Inside a bench cabinet a tall sheet partition is fixed only at its foot, and its top must be tied to the front and rear panels. With its devices it weighs about 2 kg; if the cabinet is laid on its side, about half of that, 10 N, pushes sideways at the top. In mm from the cabinet's middle (x), front face (y) and bench (z), the panels' inner faces lie at y 5.5 and 494.5. Each has a fixed M4 stud with a 5.5 mm collar at x 19, z 285. The partition's right face is at x 2, with M4 threads at y 132.5 and 422.5, z 285. Rails above it, added later, end at z 298. The tie goes in from above, between panels that already stand in their grooves. A transformer with a stray magnetic field ends at z 120. Indoor use; one for each of 500 cabinets a year.

The stay has to drop into a cabinet whose panels can no longer move apart, on to studs that are already there. So its ends are folded down as 20 mm tabs with slots open at the bottom, 6.5 mm wide to pass the studs' collars. It is lowered over them and nutted. At 489 mm over these tabs it would fill the whole gap between the panels, and a fold that came out slightly long would jam it. So it is 488 mm long, within 0.5 mm either way; the nuts then draw tabs and panels together over the 0.5 mm left at each end. They stay loose until the rails above are on: these take the panels' top edges in grooves with only 0.15 mm of play each way, and would not pass over panels already drawn in.

Two side tabs reach across to the partition's face. Their holes are 5.5 mm for M4 screws, which takes up 0.75 mm of error each way between partition and panels.

The strip is 24 mm wide and 2 mm thick, and lies flat, so a sideways push meets its width. That makes it (24 / 2)² = 144 times as stiff as it is up and down, and 10 N hardly stresses it. Its top, at z 297, stays 1 mm clear of the rails above.

It is laser-cut and folded from galvanised steel, which needs no coating. Steel is acceptable here because the stay hangs more than 150 mm above the transformer.

The part in OpenSCAD (millimetres):

```openscad
// Partition stay. Ties the partition's top to the front and rear panels, over whose studs it drops. Its upper face lies on z = 0, which is 297 above the bench; y = 0 is 250 behind the cabinet's front face, and x = 0 is the cabinet's middle.

$fn = 96;

DEPTH = 500;
MID_Y = DEPTH / 2;
END_T = 2.5;
END_SET = 3;
STUD_HOLE = 6.5;
STEEL_T = 2;
BEND_R = 2;
PARTITION_Y = 277.5;
PARTITION_SCREWS = [12, 145];
STAY_X = 19;
STAY_W = 24;
STAY_TAB = 20;
STAY_DROP = 12;
STAY_PLAY = 0.5; // at each end, to drop in between the panels
CLEAR_5 = 5.5;
SIDES = [-1, 1];
eps = 0.01;

STAY_L = DEPTH - 2 * (END_SET + END_T + STAY_PLAY);
STAY_SCREWS = [for (s = SIDES) PARTITION_Y + s * PARTITION_SCREWS[1]];

tab = 1.5 * STEEL_T;

// A block below y = 0, its upper left corner rounded.
module rounded(length, radius) {
    hull() {
        translate([radius, -radius]) circle(radius);
        translate([0, -STAY_TAB]) square([length, STAY_TAB - radius]);
        translate([radius, -STAY_TAB]) square([length - radius, STAY_TAB]);
    }
}

// The section of bent sheet: a tab down at x = 0, and a flat along y = 0.
module folded(length) {
    difference() {
        rounded(length, BEND_R + STEEL_T);
        translate([STEEL_T, -STEEL_T]) rounded(length, BEND_R);
    }
}

module strap() {
    translate([STAY_X, 0, 0])
        rotate([90, 0, 90])
            linear_extrude(STAY_W, center = true)
                for (m = [0, 1])
                    mirror([m, 0])
                        translate([-STAY_L / 2, 0])
                            folded(STAY_L / 2 + STEEL_T);
}

module screw_tab() {
    rotate([90, 0, 0])
        linear_extrude(STAY_TAB, center = true)
            translate([tab - STEEL_T / 2, 0])
                folded(STAY_X - tab + STEEL_T / 2);
}

// Open at the bottom, to drop over the studs.
module stud_slots() {
    translate([STAY_X, 0, -STAY_TAB])
        rotate([90, 0, 0])
            linear_extrude(STAY_L + 2 * eps, center = true)
                hull()
                    for (s = SIDES)
                        translate([0, s * (STAY_TAB - STAY_DROP)])
                            circle(d = STUD_HOLE);
}

difference() {
    union() {
        strap();
        for (y = STAY_SCREWS)
            translate([0, y - MID_Y, 0]) screw_tab();
    }
    stud_slots();
    for (y = STAY_SCREWS)
        translate([tab, y - MID_Y, -STAY_DROP])
            rotate([0, 90, 0])
                cylinder(d = CLEAR_5, h = STEEL_T + 2 * eps, center = true);
}
```
